Air at 50 m³/h, blown sideways, has to take 100 W from an upright heat-pipe column, 25 mm across, that keeps nearly one temperature along its height. Counting from the processor lid below, board parts reach 18 mm, a cover sheet lies at 81 mm, and the column ends at 85 mm; screws with heads 6 mm across stand at (±38.1, ±29.85) mm from the axis and are driven from above. Guide bars just under 4 mm thick line everything up on the two diagonals during assembly, with the column lying on its side; the sealed column may then be heated to 170 °C at most. The set may weigh 450 g, and 50,000 sets are needed a year.

I fill the height from 21.6 to 81 mm with 27 copper fins at 2.2 mm pitch, 0.23 m² in all. With a film of about 54 W/m²K and fins about 75% efficient, 100 W then costs some 11 K from column to air; the air itself warms by about 6 K on its way through.

They are 71 mm square with corners clipped by 8 mm, which keeps them 3.5 mm from the screw centres. Strip of 0.35 mm gives about 380 g; 0.5 mm would pass 450.

One die makes every fin. A collar and eight corner tabs stand up to the next fin and set the pitch. The tabs are folded out of 4 mm slots, which also take the guide bars, and a wider slot head frees their ends for folding.

The collar leaves 0.05 mm a side for solder. A bulge in it, 3 mm high, lines up from fin to fin as a channel for a 2.5 mm solder wire. With that side up, the solder runs down round every joint.

CAD program (FreeCAD, mm):

```python
"""Fin stack. Each fin's collar and eight spacer tabs reach the next fin and set the pitch.

z = 0 is the underside of the lowest fin, 21.6 mm above the processor lid.
"""

import FreeCAD as App
import Part
from FreeCAD import Vector
from math import cos, radians, sin, sqrt

FIN_SIDE, FIN_CLIP, FIN_T = 71, 8, 0.35
FIN_COUNT, FIN_PITCH = 27, 2.2  # under the cover sheet
COLLAR_GAP = 0.05  # a side, for solder
FEED_H, FEED_R, FEED_BLEND_R = 3, 6, 3  # channel for a solder wire of 2.5
SLOT_W, SLOT_DEPTH = 4, 10
RELIEF_W, RELIEF_L = 6.2, 1.7  # the head of the T, which frees the spacer tabs for folding
KEY_L, KEY_W, KEY_AT = 5.5, 1.2, (-4, 28.5)
COLUMN_D = 25
COLLAR_D = COLUMN_D + 2 * COLLAR_GAP
CORNERS = (45, 135, 225, 315)
CLIP_X = (FIN_SIDE - FIN_CLIP) / sqrt(2)  # these three lie along a diagonal, from the column's axis
SLOT_X = CLIP_X - SLOT_DEPTH
TAB_X = SLOT_X + RELIEF_L
STACK_H = FIN_COUNT * FIN_PITCH


def at_corners(points):
    """Points given along and across a diagonal, repeated at the fin's four corners."""
    return [Vector(x * cos(a) - y * sin(a), x * sin(a) + y * cos(a), 0) for a in map(radians, CORNERS) for x, y in points]


def fin_outline():
    """A square with a T-slot in each clipped corner."""
    half = [(SLOT_X, RELIEF_W / 2), (TAB_X, RELIEF_W / 2), (TAB_X, SLOT_W / 2), (CLIP_X, SLOT_W / 2), (CLIP_X, FIN_CLIP / sqrt(2))]
    return at_corners([(x, -y) for x, y in reversed(half)] + half)


def key_slot():
    x, y = KEY_AT
    r = KEY_W / 2
    h = KEY_L / 2 - r
    p1, p2 = Vector(x + r, y - h, 0), Vector(x + r, y + h, 0)
    p3, p4 = Vector(x - r, y + h, 0), Vector(x - r, y - h, 0)
    return Part.Face(Part.Wire([
        Part.LineSegment(p1, p2).toShape(),
        Part.Arc(p2, Vector(x, y + KEY_L / 2, 0), p3).toShape(),
        Part.LineSegment(p3, p4).toShape(),
        Part.Arc(p4, Vector(x, y - KEY_L / 2, 0), p1).toShape(),
    ]))


def collar_bore(wall=0):
    """The bore's profile, grown by the wall."""
    # A bulge in every collar makes a channel along the column, from which solder runs round each joint
    bore_r, feed_r, blend_r = COLLAR_D / 2 + wall, FEED_R + wall, FEED_BLEND_R - wall
    feed = Vector(0, COLUMN_D / 2 + FEED_H - FEED_R, 0)

    # The arc that blends the bulge into the bore touches both circles from outside
    bore_dist = COLLAR_D / 2 + FEED_BLEND_R
    feed_dist = FEED_R + FEED_BLEND_R
    y = (bore_dist**2 + feed.y**2 - feed_dist**2) / (2 * feed.y)
    blend = Vector(sqrt(bore_dist**2 - y**2), y, 0)
    p1 = blend * (bore_r / bore_dist)
    p2 = feed + (blend - feed) * (feed_r / feed_dist)
    mid = blend + ((p1 + p2) * 0.5 - blend).normalize() * blend_r

    q1, q2, q_mid = [Vector(-p.x, p.y, 0) for p in (p1, p2, mid)]
    return Part.Face(Part.Wire([
        Part.Arc(q1, Vector(0, -bore_r, 0), p1).toShape(),
        Part.Arc(p1, mid, p2).toShape(),
        Part.Arc(p2, Vector(0, feed.y + feed_r, 0), q2).toShape(),
        Part.Arc(q2, q_mid, q1).toShape(),
    ]))


outline = fin_outline()
fin = Part.Face(Part.makePolygon(outline + outline[:1])).extrude(Vector(0, 0, FIN_T))
fin = fin.cut(key_slot().extrude(Vector(0, 0, FIN_T)))
fins = [fin.translated(Vector(0, 0, k * FIN_PITCH)) for k in range(FIN_COUNT)]

# Collars and tabs stand on one another, so each runs the height of the stack
collars = collar_bore(FIN_T).extrude(Vector(0, 0, STACK_H))
tabs = []
for angle in CORNERS:
    for y in (SLOT_W / 2, -SLOT_W / 2 - FIN_T):
        tab = Part.makeBox(CLIP_X - TAB_X, FIN_T, STACK_H, Vector(TAB_X, y, 0))  # tabs folded with square corners
        tabs.append(tab.rotated(Vector(0, 0, 0), Vector(0, 0, 1), angle))

stack = collars.multiFuse(fins + tabs)
stack = stack.cut(collar_bore().extrude(Vector(0, 0, STACK_H)))

result = stack.removeSplitter()
Part.show(result)
```
